Background: a drone's motion sensor hangs in a small unit on four rubber balls, 7 mm above a circuit board. This piece is the unit's floor; the sensor board is taped to it.

Datum: centre of the floor's upper face.

1. Sensor board: 15.6 × 12.6 mm, needs a flat, stiff face.
2. Cover: sits on the upper face; its rim is 19.6 × 16.6 mm.
3. Four thread-forming screws, 1.7 × 4 mm, come down through 1.5 mm of the cover at the corners of 20.4 × 15.6 mm. No point may stick out below.
4. Rubber balls: up to 5.4 mm thick, at the corners of 26.8 × 21.5 mm, must move freely.
5. The unit needs ballast: at least 2.5 g here.
6. Depth below the datum: at most 4 mm.
7. Acceleration 3 g, −15 to 40 °C.
8. 3,000 a year.

Ballast is asked for in a very small space, which points to zinc. Die casting gives the plate and its screw bosses in one shot; the part has about 0.43 cm³ and so weighs 2.9 g.

The plate is 1.2 mm thick and matches the cover's 19.6 × 16.6 mm rim, with small ears out to the screws. Its upper face is flat for the tape and is also where the die parts.

The screws reach 4 − 1.5 = 2.5 mm into the piece, more than the plate's thickness. A boss under each one brings the depth to 2.6 mm, so the point stays inside. The pilot holes are 1.5 mm, for the screws to form their own thread.

The bosses are only 3 mm across. Screw and rubber ball are 4.35 mm apart between centres, and the ball has a radius of 2.7 mm, so a thicker boss would soon touch it.

The model, in CadQuery:

```python
"""IMU base."""

import math
import cadquery as cq

IMU_SCREWS = (20.4, 15.6)
IMU_BOX = (19, 16, 6.5)
IMU_WALL = 1.2
IMU_PILOT = 1.5
IMU_BOSS = (3, 2.6)


def imu_flange(ears, ear_d):
    flange = (
        cq.Workplane("XY")
        .rect(IMU_BOX[0] + 0.6, IMU_BOX[1] + 0.6)
        .extrude(-IMU_WALL)
        .edges("|Z")
        .fillet(3.8)
    )
    for turn in (1, -1):
        angle = turn * math.degrees(math.atan2(ears[1], ears[0]))
        ear = cq.Workplane("XY").slot2D(math.hypot(*ears) + ear_d, ear_d, angle).extrude(-IMU_WALL)
        flange = flange.union(ear)
    return flange


bosses = (
    cq.Workplane("XY")
    .rarray(*IMU_SCREWS, 2, 2)
    .circle(IMU_BOSS[0] / 2)
    .extrude(-IMU_BOSS[1], taper=2)
)
pilots = (
    cq.Workplane("XY")
    .rarray(*IMU_SCREWS, 2, 2)
    .circle(IMU_PILOT / 2)
    .extrude(IMU_BOSS[1] + 1, both=True)
)

base = imu_flange(IMU_SCREWS, IMU_BOSS[0] + 0.2).union(bosses).cut(pilots)

result = base
```
